Please design the housing between a robot's last joint and its tool flange. It turns with the joint and holds a small circuit board, a tool socket and a push button.

Heights run from the joint's output face toward the tool. The output is 41 mm in diameter, with eight M3 threads on a 35 mm circle and a 3 mm dowel midway between two of them. Round it stands a fixed flange of 74 mm, up to −3 mm, which must be covered down to −12.5 mm without touching. The tool flange seats at +22.5 mm with a 46 mm spigot 2 mm long, eight M3 screws on a 54 mm circle and a 3 mm dowel at radius 27 mm, midway between two of them. Seen from the tool, this dowel stands 157.5° clockwise from the output's.

The board is 42 mm across, stands on two M2 posts on a 35 mm circle and needs 13.1 mm of height with its plugs. Socket and button each need an M10 × 0.75 thread and a flat seat 15 mm across. A cable comes up the middle. Peak torque is 45 Nm. Quantity: 600 a year.

Nearly every face is round about one axis, so the head is turned from 6061-T6 bar and then indexed for its flats and ports.

A 5 mm web bolts to the output, with a 20.5 mm hole for the cable. Below it a skirt of 75 mm bore and 78 mm outside covers the fixed flange with 0.5 mm of clearance all round. Above it the 46 mm room is 17.5 mm deep. The board's 13.1 mm and the flange's 2 mm spigot leave 2.4 mm free.

From the collar the outside tapers to 69 mm at the tool flange. Four flats lie 32.5 mm from the axis, and two opposite ones carry the socket and the button. The wall there is 9.5 mm, enough for their 7 mm threads. Both ports sit midway between two flange screws, so the threads don't meet. The flange's dowel is pressed in here.

CAD program (CadQuery, mm):

```python
"""Tool head. Bolted to the last joint's output. It holds the tool board, the tool socket and the teach button.
z = 0 is the tool flange's outer face, 33.5 above the joint's output face; z runs toward the tool."""

import math
import cadquery as cq

FLANGE_REACH = 103.5
PITCH = {3: 0.5}
CLEARANCE = {3: 3.4}
DRILL_POINT = 140
LEAD_IN = 0.4
PRESS, SLIP = -0.02, 0.02  # on a reamed or bored hole
SEAM_GAP = 0.5  # between two links that turn on each other

flange_d = 74
output_d = 41
link_screws = (35, 8, 3, 12)  # circle, count, thread, length
web = 5  # wall of the driven link under its screws

OUTPUT_Z = -13
RECESS_Z = -10.7
OUTPUT_PIN = 3
PIN_L = 8
TOOL_SEAM = 57
TOOL_D = 78
TOOL_FLANGE_D, TOOL_FLANGE_T, TOOL_ROOM_D, TOOL_COLLAR = 69, 11, 46, 17
TOOL_FLANGE_SCREWS, TOOL_FLANGE_TURN = (54, 8, 3, 12), 22.5
TOOL_FLAT, TOOL_PORT_Z, TOOL_PORTS = 32.5, -21, (-45, 135)  # flats for the tool socket and the teach button
TOOL_BOARD_POSTS = (35, 2, 2)
TOOL_POST_TURN = 157.5


def turned(*points):
    """A turned piece, from the points (radius, z) of half its section."""
    return cq.Workplane("XZ").polyline(points).close().revolve(360, (0, 0, 0), (0, 1, 0))


def drill_point(d):
    return d / 2 / math.tan(math.radians(DRILL_POINT / 2))


def drilled(d, depth):
    """A hole down from z = 0 that ends in the drill's point."""
    return turned((0, 0), (d / 2, 0), (d / 2, -depth), (0, -depth - drill_point(d)))


def tapped(m, depth):
    """A blind thread down from z = 0, drilled two pitches deeper."""
    core, deep = m - PITCH[m], depth + 2 * PITCH[m]
    return turned((0, 0), (m / 2, 0), (m / 2, -depth), (core / 2, -depth), (core / 2, -deep), (0, -deep - drill_point(core)))


def circle_of(screws, z, start=0.0):
    """The places of a ring of screws (circle, count, ...)."""
    return cq.Workplane("XY", origin=(0, 0, z)).polarArray(screws[0] / 2, start, 360, screws[1])


seat, top = TOOL_SEAM - FLANGE_REACH, -TOOL_FLANGE_T
face = seat - OUTPUT_Z
floor = face + web
recess = seat - RECESS_Z

head = turned(
    (flange_d / 2 + 0.5, seat + SEAM_GAP),
    (TOOL_D / 2 - 0.3, seat + SEAM_GAP),
    (TOOL_D / 2, seat + SEAM_GAP + 0.3),
    (TOOL_D / 2, seat + TOOL_COLLAR),
    (TOOL_FLANGE_D / 2, top),
    (TOOL_ROOM_D / 2 + LEAD_IN, top),
    (TOOL_ROOM_D / 2, top - LEAD_IN),
    (TOOL_ROOM_D / 2, floor),
    (output_d / 4 + 1, floor),
    (output_d / 4, floor - 1),
    (output_d / 4, face),
    (output_d / 2, face),
    (output_d / 2, recess + LEAD_IN),
    (output_d / 2 + LEAD_IN, recess),
    (flange_d / 2 + 0.5, recess),
)

# link screws, and the output's dowel midway between two of them
head = head.cut(circle_of(link_screws, face).circle(CLEARANCE[link_screws[2]] / 2).extrude(web))
head = head.cut(
    cq.Workplane("XY", origin=(0, 0, face))
    .polarArray(link_screws[0] / 2, -180 / link_screws[1], 360, 1)
    .circle((OUTPUT_PIN + SLIP) / 2)
    .extrude(web)
)

# tool flange's threads, and the pin that clocks the flange to axis 6
thread = tapped(TOOL_FLANGE_SCREWS[2], 6).val()
head = head.cut(
    circle_of(TOOL_FLANGE_SCREWS, top, TOOL_FLANGE_TURN)
    .eachpoint(lambda place: thread.moved(place), useLocalCoordinates=True)
)
head = head.cut(drilled(OUTPUT_PIN + PRESS, PIN_L / 2 + 1).translate((-TOOL_FLANGE_SCREWS[0] / 2, 0, top)))

# tool board's posts
head = head.cut(
    circle_of(TOOL_BOARD_POSTS, face, TOOL_PORTS[0] + TOOL_POST_TURN)
    .circle(TOOL_BOARD_POSTS[2] / 2)
    .extrude(web)
)

# four flats above the collar
head = head.cut(
    cq.Workplane("XY", origin=(0, 0, seat + TOOL_COLLAR))
    .transformed(rotate=(0, 0, TOOL_PORTS[0]))
    .rect(2 * TOOL_D, 2 * TOOL_D)
    .rect(2 * TOOL_FLAT, 2 * TOOL_FLAT)
    .extrude(30)
)

# ports for the tool socket and the teach button, opposite each other
port_turn = math.radians(TOOL_PORTS[0])
port_plane = cq.Plane(origin=(0, 0, TOOL_PORT_Z), xDir=(0, 0, 1), normal=(math.cos(port_turn), math.sin(port_turn), 0))
head = head.cut(cq.Workplane(port_plane).circle(5).extrude(TOOL_FLAT, both=True))

result = head
```
